In a humanoid robot's arm, this part hangs on the shoulder ball and carries the turning upper arm. 200 a year, one shape for both arms. Sizes are from the ball's level axis, along the hanging arm.

- Ball: 88 mm, with flats 31 mm to each side. A servo horn on one side and an idler hub on the other end 33 mm out; both are 24 mm wide with four M3 on a 16 mm circle. The arm slides on from below.
- The horn drives through a 3 mm steel plate: a 48 x 24 mm bar with an 18 mm leg reaching 29 mm down. An M4 screw in its middle holds it to the cheek.
- The ball's 77 mm neck leaves at right angles when the arm hangs; the arm lifts 60°.
- Two bearings, 50 mm bore, 7 wide, start 67 and 85 mm down. A 4 mm hub, screwed on a 41 mm circle, clamps their inner rings and the spacer between them. It has two 7 mm slots, open at the rim, one of them for the cable; this part closes them.
- A 4.8 mm cable with a 10 x 11 x 24 mm plug passes inside.
- An outer cover, with a 90 mm bore and a 94.5 mm sphere round the ball, takes two 2.2 mm screws 38 mm outward, 24 and 41 down.
- A 30 mm cap with barbs snaps into each cheek over the screw heads, 39 mm out.
- Torque: 16 N m peak about the ball's axis, from the horn. The drive that swings the whole arm fore and aft adds up to 27 N m across that axis. The servo that turns the upper arm puts up to 8 N m, about the arm's length, into the hub.

Fork, cable room and bearing seat have to be one stiff hollow piece, with undercuts that a mould could not release. I print it in PA12 powder.

It is an 88 mm tube with 2.5 mm walls that ends in two round cheeks, 1 mm clear of the ball's flats. Grooves 24.2 mm wide, open at the top of the cheeks, let horn and hub slide to their seats. An 82 mm scoop clears the neck.

At 16 N m each horn screw carries 16/(4 × 0.008) = 500 N. The driven cheek therefore has a pocket for the steel plate, and 6 mm holes let the screw heads bear on steel. The idler cheek carries little torque and keeps a 6 mm nylon floor. Horn and hub run in the ball on bearings about 45 mm apart, so the arm's swing loads each cheek with 27/0.045 = 600 N, or 150 N a screw. The steel plate takes it on the driven side; on the idler side it is 150/(3 × 6) = 8 MPa on the nylon, which it bears.

The bearing spigot is 49.85 mm outside with a 43 mm bore for the cable. It ends 0.3 mm short of the hub, so that the hub clamps the rings and not the nylon. With both torques of the shoulder at once, √(16² + 27²) = 31 N m, it bends with about 6 MPa, still little for PA12. The upper arm's 8 N m adds less than 1 MPa of shear, and loads each hub screw with 8/(4 × 0.0205) = 98 N, about 4 MPa on the nylon.

CAD program (CadQuery, mm):

```python
"""Shoulder fork. The origin is the ball's centre and X its level axis; +Z runs down the hanging arm, and -Y toward the body."""

import math
import cadquery as cq

SIDES = (-1, 1)


def about(size, middle=0):
    return middle - size / 2, middle + size / 2


def polar(r, angle):
    return r * math.cos(math.radians(angle)), r * math.sin(math.radians(angle))


def bolt_circle(d):
    return [polar(d / 2, 45 + 90 * k) for k in range(4)]


HORN_D = 24
HORN_CIRCLE = 16
BEARINGS = {"688": (8, 16, 5), "6802": (15, 24, 5), "6803": (17, 26, 5), "6805": (25, 37, 7), "6810": (50, 65, 7)}
PRINT_PLAY = 0.3
SEAT_PLAY = 0.15
PILOT = {2.2: 1.7, 2.9: 2.3, 4.2: 3.2}  # holes for thread-forming screws
ARM_WALL = 2.5
BALL_D = 88
CHEEK_D = 93
CHEEK_GAP = 32
TUBE_D = 88
HINGE_FACE = 33  # horn and idler hub bear on the cheeks here
HORN_PLATE = [(24, -12), (24, 12), (9, 12), (9, 29), (-9, 29), (-9, 12), (-24, 12), (-24, -12)]
HORN_PLATE_T = 3  # steel, let into the cheek, which it drives by its three arms
CHEEK_CAP_D, CHEEK_FLOOR, BARB, BARB_H = 30, 6, 0.5, 1.8
SCOOP_D = 82
SHOULDER_SCOOP = 20
TWIST_RING = 64
FORK_FLAT = 41.5
FORK_FLAT_Z = 22
TWIST_SEATS, SPIGOT_END, SPIGOT_BORE, SPIGOT_CIRCLE = (67, 85), 92, 43, 41  # below the shoulder's centre
TWIST_HUB_T = 4
TWIST_LEAD_D = 7
CAP_SCREWS = ((38, 24), (38, 41))
CAP_LUG = 60


def block(xs, ys, zs):
    """A box between two limits on each axis."""
    spans = [sorted(s) for s in (xs, ys, zs)]
    middle = tuple((a + b) / 2 for a, b in spans)
    return cq.Workplane("XY", origin=middle).box(*[b - a for a, b in spans])


def ball(d):
    return cq.Workplane("XY").sphere(d / 2).rotate((0, 0, 0), (0, 1, 0), 90)


def scoop_bore(d, tilt, start=10):
    plane = cq.Plane(origin=(0, *polar(-start, -tilt)), xDir=(1, 0, 0), normal=(0, *polar(-1, -tilt)))
    return cq.Workplane(plane).circle(d / 2).extrude(80 - start)


def horn_plate_pocket(play=0.1):
    return (
        cq.Workplane("YZ", origin=(CHEEK_GAP - 4, 0, 0))
        .polyline(HORN_PLATE).close()
        .offset2D(play, "intersection")
        .extrude(HINGE_FACE + HORN_PLATE_T - CHEEK_GAP + 4)
        .edges("|X").filter(lambda e: abs(e.Center().y) < 10 and 11 < e.Center().z < 13).fillet(2 - play)
        .edges("|X and >Z").fillet(3 + play)
        .edges("|X and (<Y or >Y)").fillet(6 + play)
    )


def fork_end(top, scoop):
    """A tube up to z = top that ends in two round cheeks, with a scoop toward -Y for the ball's neck."""
    fork = (
        cq.Workplane("XY", origin=(0, 0, 9))
        .circle(TUBE_D / 2).circle(TUBE_D / 2 - ARM_WALL)
        .extrude(top - 9)
    )
    for tilt in (0, scoop):
        fork = fork.cut(scoop_bore(SCOOP_D - 0.5 * (tilt == 0), tilt))
    fork = fork.cut(ball(BALL_D + 2)).cut(block(about(2 * CHEEK_GAP), about(200), (0, 20)))

    fork = fork.union(ball(CHEEK_D).cut(block(about(2 * CHEEK_GAP), about(200), about(200))))
    for side in SIDES:
        fork = fork.union(block((side * CHEEK_GAP, side * (CHEEK_GAP + 7)), (-16, 16), (20, 34)))  # rib from cheek to tube

    # horn and hub slide along a groove to this seat
    fork = fork.cut(cq.Workplane("YZ").circle((HORN_D + 0.2) / 2).extrude(HINGE_FACE, both=True))
    fork = fork.cut(block(about(2 * HINGE_FACE), about(HORN_D + 0.2), (-100, 0)))

    floor = HINGE_FACE + CHEEK_FLOOR
    for side in SIDES:
        cap = cq.Workplane("YZ", origin=(side * floor, 0, 0))
        fork = fork.cut(cap.circle(CHEEK_CAP_D / 2).extrude(side * (CHEEK_D - floor)))
        # groove for the cap's barbs
        fork = fork.cut(
            cq.Workplane("YZ", origin=(side * floor, 0, 0))
            .circle((CHEEK_CAP_D + 2 * BARB + PRINT_PLAY) / 2)
            .extrude(side * (BARB_H + 0.1))
        )

    horn_holes = bolt_circle(HORN_CIRCLE)
    fork = fork.cut(cq.Workplane("YZ").pushPoints(horn_holes).circle(3.4 / 2).extrude(-CHEEK_D))
    fork = fork.cut(cq.Workplane("YZ").pushPoints(horn_holes).circle(6 / 2).extrude(CHEEK_D))  # the heads bear on the horn plate
    fork = fork.cut(cq.Workplane("YZ").circle(4.4 / 2).extrude(CHEEK_D))
    return fork.cut(horn_plate_pocket())


def make_shoulder_fork():
    _, d, _ = BEARINGS["6810"]
    d = BEARINGS["6810"][0]
    ring, seat, end = TWIST_RING - 0.5, d - SEAT_PLAY, SPIGOT_END - PRINT_PLAY  # the hub clamps the inner rings
    profile = [
        (SPIGOT_BORE, ring - 3), (TUBE_D, ring - 3), (TUBE_D, ring - 1), (TUBE_D - 2, ring),
        (d + 4, ring), (d + 4, TWIST_SEATS[0]), (seat, TWIST_SEATS[0]),
        (seat, end - 0.6), (seat - 1.2, end), (SPIGOT_BORE, end),
    ]
    spigot = (
        cq.Workplane("XZ")
        .polyline([(w / 2, z) for w, z in profile]).close()
        .revolve(360, (0, 0, 0), (0, 1, 0))
    )
    fork = fork_end(ring - 2, SHOULDER_SCOOP).union(spigot)

    screws = bolt_circle(SPIGOT_CIRCLE)
    fork = fork.union(
        cq.Workplane("XY", origin=(0, 0, SPIGOT_END - 14)).pushPoints(screws).circle(7.5 / 2).extrude(end - SPIGOT_END + 14)
    )
    fork = fork.cut(
        cq.Workplane("XY", origin=(0, 0, SPIGOT_END - 11)).pushPoints(screws).circle(PILOT[2.9] / 2).extrude(11)
    )

    for side in SIDES:
        # a dog in each slot of the hub
        fork = fork.union(block(about(TWIST_LEAD_D - 0.1), (side * SPIGOT_BORE / 2, side * (seat / 2 - 0.9)), (end - 1, SPIGOT_END + TWIST_HUB_T)))
        # a flat panel below each cheek
        fork = fork.union(block((side * (FORK_FLAT - ARM_WALL), side * FORK_FLAT), about(28), (FORK_FLAT_Z - 6, ring - 3)))
        fork = fork.cut(block((side * FORK_FLAT, side * 100), about(200), (FORK_FLAT_Z, ring - 3)))
        fork = fork.union(block((side * 22, side * CAP_LUG / 2), about(7, CAP_SCREWS[0][0]), (CAP_SCREWS[0][1] - 4, CAP_SCREWS[1][1] + 4)))

    return fork.cut(
        cq.Workplane("YZ", origin=(20, 0, 0)).pushPoints(CAP_SCREWS).circle(PILOT[2.2] / 2).extrude(CAP_LUG - 20)
    )


result = make_shoulder_fork()
```
